Design the rear half of a hand-held water outlet, 2,000 a year. Datum: the steel outlet's axis at its lower face.

The outlet is 36 mm wide with a 26 mm neck at heights 8.4 to 11.8. A hole 4.6 wide and 4.5 deep in its rear, at 15.5, must stop it turning under 0.4 N·m.

The front half meets you along these points (height: behind axis, half width): 8.5: 1, 21.5; 30.5: 1, 21; 65.5: 1, 22.5; 83.5: 3, 25.5; 99.5: 8, 30; 130.5: 22, 34.5; 170.5: 44, 36.5; 201.5: 61, 35.5. It has 1.85 mm pilot holes at x ±14.5, height 67.5, and x ±24, height 192.5.

The handset rests on an arm at height 113.5. The arm's tongue, 43.5 behind the axis, is 25 × 5 × 18 mm and narrows upward by 0.8° a side, then over its top 5 mm to 19 × 1.6 mm. Behind it, 49 behind the axis, the arm steps up by about 10 mm and climbs on rearward. A 3 mm ball, 9 mm up, sticks 0.8 mm out past the front of the tongue's foot. It should hold the handset until pulled.

A corrugated hose, 22 mm over its ribs, arrives 74 behind and 169.5 up, from 38° above level. Wet hands.

Two things hang on this half: the docking and the hose. Both go into one hump on its back, so the grip below stays slim. I mould it in ABS with 2.5 mm walls. It draws rearward, and a slide forms the socket from below.

The socket has 0.25 mm of total play on the tongue. Its mouth flares by about 1 mm a side, so the handset drops on without aiming. A 2.4 mm hole in the front wall catches the ball. Being smaller than the ball, its rim keeps the spring pressed in by 0.2 mm while the socket is centred. The spring pushes the handset forward through half the play, 0.125 mm, and is still pressed in by 0.075 mm, so the handset does not rattle.

The hose's hole is drilled at 38°, 20 mm wide, with a countersunk lead-in. A 1.2 mm lip remains for a clip to bear on from inside.

The floor reaches into the outlet's neck, and a 4.3 mm pin enters its side hole. Four bosses take screws from behind, with sunk heads. Shallow finger scallops, about 2 mm deep, give wet hands a hold.

The part in CadQuery (millimetres):

```python
"""Back shell. The outlet's axis stands at y = -158 and its lower face at z = 254.5; +y points rearward, +z up."""

import math
import cadquery as cq

X, Y, Z = cq.Vector(1, 0, 0), cq.Vector(0, 1, 0), cq.Vector(0, 0, 1)
SIDES, CORNERS = (-1, 1), ((-1, -1), (1, -1), (1, 1), (-1, 1))
DOCK_Y = -114.5
DOCK_Z = 368
TONGUE = (25, 5, 18)
DOCK_PLAY = 0.25
DOCK_FLARE = 1
DETENT_AT = cq.Vector(0, DOCK_Y - TONGUE[1] / 2, DOCK_Z + 9)
BALL_SEAT_D = 2.4  # the rim of this hole in the handset's socket keeps the ball pressed in
SHELL, GRIP_Z, HEAD_Z, SPOUT_Y = 2.5, 263, 456, -158
HANDSET = [  # z, half width, seam, back, radius in front and behind
    (GRIP_Z, 21.5, -157, -134, 14, 15), (285, 21, -157, -135, 15, 15), (320, 22.5, -157, -134, 12, 15), (338, 25.5, -155, -132, 8, 15),
    (354, 30, -150, -129, 4.5, 15), (385, 34.5, -136, -118, 4, 14), (425, 36.5, -114, -99, 4, 12), (HEAD_Z, 35.5, -97, -84, 4, 11)]
FINGER_Z, FINGER_PITCH, FINGER_DEPTH = 295, 21, 1.1
SHELL_SCREWS, SCREW_SEAT = [(s * x, z) for x, z in ((14.5, 322), (24, 447)) for s in SIDES], 3.5
HOSE_GRIP = 20
HOSE_LIP = 1.2
HOSE_MOUTH, KEEL = cq.Vector(0, -84, 424), 15
HOSE_WAY = cq.Vector(0, math.cos(math.radians(38)), math.sin(math.radians(38)))
OUTLET_Z = 254.5
OUTLET_D = 36
NECK_D = 26
KEYING_Z = 15.5
KEYING = (4.6, 4.5)


def slope(degrees):
    return math.tan(math.radians(degrees))


def peg(at, way, d, length, draft=0):
    """A round peg or hole, which narrows by its draft."""
    at = cq.Vector(at)
    if draft:
        return cq.Workplane(obj=cq.Solid.makeCone(d / 2, d / 2 - length * slope(draft), length, at, way))
    return cq.Workplane(obj=cq.Solid.makeCylinder(d / 2, length, at, way))


def between(*outlines):
    """The body with straight sides through polygons."""
    wires = [cq.Wire.makePolygon([cq.Vector(*p) for p in points], close=True) for points in outlines]
    return cq.Workplane(obj=cq.Solid.makeLoft(wires, True))


def across(outline, half, draft=0):
    """An outline of (y, z), drawn out to both sides; it narrows toward +y by its draft."""
    return between(*([(s * (half - (y - outline[0][0]) * slope(draft)), y, z) for y, z in outline] for s in SIDES))


def ease(rows, at):
    """The row at a place between the rows of a table, on curves that never overshoot them."""
    rates = [[(v - u) / (b[0] - a[0]) for u, v in zip(a, b)] for a, b in zip(rows, rows[1:])]
    leans = [rates[0], *([2 * p * q / (p + q) if p * q > 0 else 0 for p, q in zip(a, b)] for a, b in zip(rates, rates[1:])), rates[-1]]
    k = sum(row[0] < at for row in rows[1:-1])
    h = rows[k + 1][0] - rows[k][0]
    t = (at - rows[k][0]) / h
    return [(1 + 2 * t) * (1 - t) ** 2 * a + t * t * (3 - 2 * t) * b + t * (1 - t) * h * ((1 - t) * p - t * q)
            for a, b, p, q in zip(rows[k], rows[k + 1], leans[k], leans[k + 1])][1:]


def dock_taper(*rows):
    """The body through rectangles about the dock's axis: width, thickness, height over the seat."""
    return between(*([(s * wide / 2, DOCK_Y + t * thick / 2, DOCK_Z + h) for s, t in CORNERS] for wide, thick, h in rows))


def dock_row(h, grown=0):
    return TONGUE[0] + grown - 2 * h * slope(0.8), TONGUE[1] + grown - 2 * h * slope(0.8), h


def handset_row(z):
    """Half width, seam, back and back corner radius at a height."""
    half, seam, back, _, r_back = ease(HANDSET, z)
    fingers = FINGER_DEPTH * math.cos(2 * math.pi * (z - FINGER_Z) / FINGER_PITCH) * math.exp(-((z - FINGER_Z - 15) / 36) ** 4)
    return half, seam, back + fingers, r_back


def handset_body(inset=0):
    """The half behind the seam; a room reaches 1 past the seam."""
    rows, wires = 36, []
    for k in range(rows + 1):
        z = GRIP_Z + inset + (HEAD_Z - GRIP_Z - 2 * inset) * k / rows
        half, seam, back, r = handset_row(z)
        y = back - inset * (1 + 0.12 / (1 + math.exp((360 - z) / 8)))
        half, r, start = half - inset, max(r - inset, 1.5), seam - bool(inset)

        def at(x, v):
            return cq.Vector(x, v, z + abs(v - start) * slope(1) * (1 - 2 * k / rows) ** 9)  # draft at both ends

        knee = y - min(r, abs(y - seam) - 1)
        x = half - abs(knee - start) * slope(2)
        edges = [cq.Edge.makeLine(at(half, start), at(x, knee)),
                 cq.Edge.makeBezier([at(x, knee), at(x - 0.02 * r, 0.45 * knee + 0.55 * y), at(x - 0.45 * r, y), at(x - r, y)])]
        wires.append(cq.Wire.assembleEdges([cq.Edge.makeLine(at(-half, start), at(half, start)), *edges,
                                            cq.Edge.makeLine(at(x - r, y), at(r - x, y)), *(e.mirror("YZ") for e in edges)]))
    body = cq.Workplane(obj=cq.Solid.makeLoft(wires))
    if inset:
        return body
    ends = [e for end in ("<Z", ">Z") for e in body.faces(end).edges("not <Y").vals()]
    return body.newObject(ends).fillet(3)


def seam_at(z):
    return handset_row(z)[1]


def keel(inset=0):
    # The hump on the back that takes the hose and the arm's tongue
    up, mouth, rear = X.cross(HOSE_WAY), HOSE_MOUTH - HOSE_WAY * inset, DOCK_Y + TONGUE[1] / 2 + 2.7 - inset
    high, low = mouth + up * (KEEL - inset), mouth - up * (KEEL - inset)
    knee = low + HOSE_WAY * ((rear - low.y) / HOSE_WAY.y)
    return across([(-133 - inset, DOCK_Z + inset), (rear - 0.3, DOCK_Z + inset + 0.3), (rear, knee.z),
                   (low.y, low.z), (high.y, high.z), (-101 - inset, high.z + 0.3)], KEEL + 1 - inset, 1)


def hose_hole(at, way):
    """From outside: a lead-in of 90 degrees, which leaves a lip."""
    lead = SHELL - HOSE_LIP
    return (
        cq.Workplane(cq.Plane(at, X, X.cross(way)))
        .polyline([(0, -1), (HOSE_GRIP / 2 + lead + 1, -1), (HOSE_GRIP / 2, lead), (HOSE_GRIP / 2, SHELL + 0.5), (0, SHELL + 0.5)])
        .close()
        .revolve(360, (0, 0), (0, 1))
    )


def dock_socket():
    """Its mouth is flared."""
    return dock_taper(dock_row(-1, DOCK_PLAY + 2.8 * DOCK_FLARE), dock_row(2.5, DOCK_PLAY), dock_row(TONGUE[2] + 1, DOCK_PLAY))


def make_back_shell():
    front, top = DETENT_AT.y - SHELL, DOCK_Z + TONGUE[2] + 3
    room = (
        handset_body(SHELL)
        .union(keel(SHELL))
        .cut(across([(front, 360), (-100, 360), (-100, top + 0.5), (front, top)], KEEL - 0.5))
    )

    # Bosses, outlet hole and keying pin
    for x, z in SHELL_SCREWS:
        room = room.cut(peg((x, seam_at(z) - 4, z), Y, 7.6, 40, -0.6))
    pin_at = (0, SPOUT_Y + OUTLET_D / 2 - 4, OUTLET_Z + KEYING_Z)
    room = room.cut(peg(pin_at, Y, KEYING[0] - 0.3, 12, -0.6))
    shell = (
        handset_body()
        .union(keel())
        .cut(room)
        .cut(peg((0, SPOUT_Y, GRIP_Z - 1), Z, NECK_D + 0.2, 5))
        .cut(dock_socket())
        .cut(hose_hole(HOSE_MOUTH, HOSE_WAY * -1))
        .cut(peg(DETENT_AT + Y, Y * -1, BALL_SEAT_D, SHELL + 2))
    )
    for x, z in SHELL_SCREWS:
        shell = shell.cut(peg((x, seam_at(z) - 3, z), Y, 2.4, 7)).cut(peg((x, seam_at(z) + SCREW_SEAT, z), Y, 4.6, 30, -0.6))
    return shell


result = make_back_shell()
```
